Between a robot's needle platform and the stem of each ball joint sits a small seat. Design that seat.

1. The platform offers a flat face, 14.1 mm across, with an M4 screw coming out of its middle.
2. The ball's centre stands 10.5 mm above this face.
3. The stem is 7.5 mm thick, and its end lies 9 mm from the ball's centre. The screw threads into it.
4. The ball's socket has a flat rim, 19 mm across, 4.5 mm from the ball's centre on the platform side. It swings 20° to every side and must not touch the seat.
5. The leg loads the ball with 270 N, up to 20° off the stem's axis.
6. No metal: it works in an MRI scanner. Eight a year are needed.

Tilted 20°, the leg's push meets the platform's face 10.5 × tan 20° = 3.8 mm off the axis. That is just outside the stem's own radius of 3.75 mm, so a bare stem would rock on its screw. A collar of 14 mm gives it a base of 7 mm radius.

The stem sits 2 mm deep in a 7.6 mm pocket, which holds it sideways. Under it remains a web of 1.5 mm, which puts the ball at its 10.5 mm. The collar is 3.5 mm thick in all.

Its top edge has a 1.5 mm chamfer. With a square edge the socket's rim would touch at 18°. With a 1 mm chamfer it would reach 20°, with nothing to spare: the gap there would be 7 × cos 20° − 6 × sin 20° − 4.5 = 0.03 mm, and a pocket bored 0.05 mm too deep would close it. The 1.5 mm chamfer leaves 7 × cos 20° − 5.5 × sin 20° − 4.5 = 0.2 mm.

PPSU bar is turned, bored and parted off; the 4.5 mm hole clears the M4 screw.

The model, in build123d:

```python
"""Stud collar."""

from build123d import *

CLEAR = {3: 3.4, 4: 4.5, 5: 5.5, 6: 6.6}  # ISO 273, medium
NECK_D = 7.5
STUD_COLLAR_D = 14
STUD_COLLAR_T = 3.5
STUD_POCKET = 2


def outline(corners, plane=Plane.XY):
    """A sketch through (x, y, corner radius, radius of the edge that follows: + bulges to its left)."""
    corners = [(*c, 0, 0)[:4] for c in corners]
    with BuildSketch() as sketch:
        with BuildLine():
            for (x, y, _, bulge), end in zip(corners, corners[1:] + corners[:1]):
                RadiusArc((x, y), end[:2], bulge) if bulge else Line((x, y), end[:2])
        make_face()
        for x, y, radius, _ in corners:
            if radius:
                fillet(sketch.vertices().sort_by_distance((x, y, 0))[0], radius)
    face = sketch.sketch.faces()[0]
    return plane * (face if face.normal_at().Z > 0 else -face)


def turn(*points, mode=Mode.ADD):
    """Revolves the half section (r, z, radius of the edge that follows) about Z."""
    revolve(outline([(r, z, 0, *arc) for r, z, *arc in points], Plane.XZ), Axis.Z, mode=mode)


r = STUD_COLLAR_D / 2
with BuildPart() as collar:
    turn((CLEAR[4] / 2, 0), (r, 0), (r, STUD_COLLAR_T - 1.5), (r - 1.5, STUD_COLLAR_T), (NECK_D / 2 + 0.05, STUD_COLLAR_T), (NECK_D / 2 + 0.05, STUD_COLLAR_T - STUD_POCKET), (CLEAR[4] / 2, STUD_COLLAR_T - STUD_POCKET))

result = collar.part
```
